- Right boxing fist of a toy robot: four fingers, a thumb, and a hand that looks clenched from any side.
- Datum: the elbow; the forearm points along −y, z is up, and −x is the robot's outer side.
- The forearm is a sleeve that closes round the wrist. Its lip has 13.7 mm radius and lies from y = −37.2 to −35.3; behind the lip it opens to 14.6 mm and more.
- A window in the sleeve's outer side, y −29.25 to −20.75 and about 6.5 mm high, must be filled by the fist and keep it from rolling. The sleeve's outside there is about 17.5 mm in radius.
- Accessories with a 4 mm peg, up to 5 g, plug into the side that faces the body.
- It strikes another robot's chest, and a child may pull it with 23 N.
- 100,000 a year.

Fingers, thumb and the back of the hand face different ways, but all draw sideways. So the mould parts at x = 0, between thumb and back, and one slide from the wrist hollows the fist. ABS takes the knocks.

The hollow is round and the fist is taller than wide. Walls are about 1.7 mm at the bare side by the thumb and 2 to 3.7 mm along the middle of the back of the hand, but some 4 mm at top, bottom and knuckles, about 5 mm at the back's upper and lower edges near the knuckles, and about 6 mm under the thumb. Sink marks are possible there, most of all on the thumb; I accept that to keep a single, simple slide.

The neck has a groove of 13.6 mm radius, 2.15 mm wide, for the sleeve's lip, with a flange on either side to take pull and punch. From the wrist a strip runs back to a tab, 8 × 6.2 mm, which stands in the window nearly flush with the sleeve and stops the fist from rolling.

The 4 mm accessory hole is at y = −57.3, level with the elbow, through about 2 mm of wall beside the thumb.

The part in CadQuery (millimetres):

```python
"""Fist right."""

import math
import cadquery as cq

tab_y, tab_h = (-29, -21), 6.2
fist_rows = [(-40, 13.6, 13.8, 2.1), (-44, 13.9, 14.8, 2.3), (-48.5, 13.7, 15.5, 2.5), (-53, 13.1, 15.5, 2.7), (-56.6, 12.4, 14.7, 2.9), (-59.4, 11.6, 13, 3), (-61.4, 10.4, 10.2, 3), (-62.6, 8.2, 6.4, 3)]
fingers = [(7.5, -64.4), (1.8, -65), (-3.9, -64.9), (-9.6, -63.7)]  # (z, y of the knuckle)
finger_rows = [(10.2, 1.3, 0.8), (9.8, 2.3, 1.55), (8.7, 3.2, 2.05), (6.8, 3.7, 2.25), (3.6, 4.05, 2.37), (0, 4.2, 2.42)]  # (x, half depth, half height)
thumb_line = [(-44, 11.5, 2), (-44, 6, 2), (-54, 3.6, 6), (-60.5, 3.8, 2.5), (-58.5, 11.5, 5)]
hand_line = [(-43, 7, 2), (-43, -7, 2), (-57, -10, 3), (-57, 10, 3)]  # the plate on the back of the hand
fist_hole_y, fist_hole_d = -57.3, 4
fist_band_x, fist_band = 8.8, 0.35  # the raised band that carries the fingers


def sketch(corners):
    """The face inside an outline of corners and rounded corners."""
    face = cq.Sketch().polygon([c[:2] for c in corners + corners[:1]])
    for x, y, r in [c for c in corners if len(c) > 2]:
        face = face.reset().vertices(cq.NearestToPointSelector((x, y, 0))).fillet(r)
    return face.reset()


def turned(section):
    """Revolves a section of (radius, height) about the y axis."""
    return (
        cq.Workplane("XY")
        .placeSketch(sketch(section))
        .revolve(360, (0, 0, 0), (0, 1, 0))
        .rotate((0, 0, 0), (0, 1, 0), -53)
    )


def fist_section(y, wide, high, full):
    def point(turn):
        c, s = math.cos(turn), math.sin(turn)
        r = (abs(c / wide) ** full + abs(s / high) ** full) ** (-1 / full)
        return cq.Vector(r * c, y, r * s)
    points = [point(math.tau * (k - 6) / 24) for k in range(24)]
    return cq.Wire.assembleEdges([cq.Edge.makeSpline(points, periodic=True, parameters=list(range(25)))])


def finger(z, y):
    rows = finger_rows + [(-x, deep, high) for x, deep, high in finger_rows[-2::-1]]
    middle = y + finger_rows[-1][1]
    return cq.Solid.makeLoft([
        cq.Wire.makeEllipse(deep, high, cq.Vector(x, middle, z), cq.Vector(1, 0, 0), cq.Vector(0, 1, 0))
        for x, deep, high in rows
    ])


wrist_y = -33.3
fist_room = [(0, wrist_y + 1), (12.35, wrist_y + 1), (12.2, -44), (11.4, -53, 8), (9, -60.6, 3), (0, -61.2)]


def make_fist_left():
    part = cq.Workplane(obj=cq.Solid.makeLoft([fist_section(*row) for row in fist_rows]))
    band = cq.Workplane(obj=cq.Solid.makeLoft([
        fist_section(y - fist_band, wide + fist_band, high + fist_band, full)
        for y, wide, high, full in fist_rows
    ]))
    part = part.union(band.intersect(cq.Workplane("XY", origin=(0, -52, 0)).box(2 * fist_band_x, 60, 40)))
    for z, y in fingers:
        part = part.union(cq.Workplane(obj=finger(z, y)))
    thumb = (
        cq.Workplane("YZ", origin=(-6, 0, 0))
        .placeSketch(sketch(thumb_line))
        .extrude(-8.2, taper=1.5)
        .faces("<X").edges().fillet(1.4)
    )
    hand = (
        cq.Workplane("YZ", origin=(9, 0, 0))
        .placeSketch(sketch(hand_line))
        .extrude(5.3, taper=2)
        .faces(">X").edges().fillet(1.2)
    )
    part = part.union(thumb).union(hand)
    # Cuff
    part = part.union(turned([(0, -41.5), (13.4, -41.5), (14.4, -40.3, 0.6), (14.4, -37.5), (13.6, -37.3), (13.6, -35.15), (14.5, -34.95), (15, wrist_y - 0.2), (0, wrist_y)]))
    part = part.cut(turned(fist_room))
    part = part.cut(cq.Workplane("YZ", origin=(-16, fist_hole_y, 0)).circle(fist_hole_d / 2).extrude(8))
    # The tab that shows in the forearm's window
    stem = (
        cq.Workplane("ZX", origin=((12.5 + 14.4) / 2, wrist_y - 1, 0))
        .rect(tab_h - 0.2, 14.4 - 12.5)
        .extrude(tab_y[1] - 0.1 - (wrist_y - 1), taper=0.55)
    )
    tab = (
        cq.Workplane("YZ", origin=(13.5, sum(tab_y) / 2, 0))
        .placeSketch(cq.Sketch().rect(tab_y[1] - tab_y[0], tab_h).vertices().fillet(0.5).reset())
        .extrude(5.5, taper=1)
        .intersect(turned([(0, tab_y[0] - 1), (17.6, tab_y[0] - 1), (17.3, tab_y[1] + 1), (0, tab_y[1] + 1)]))
    )
    return part.union(stem).union(tab)


result = make_fist_left().mirror("YZ")
```
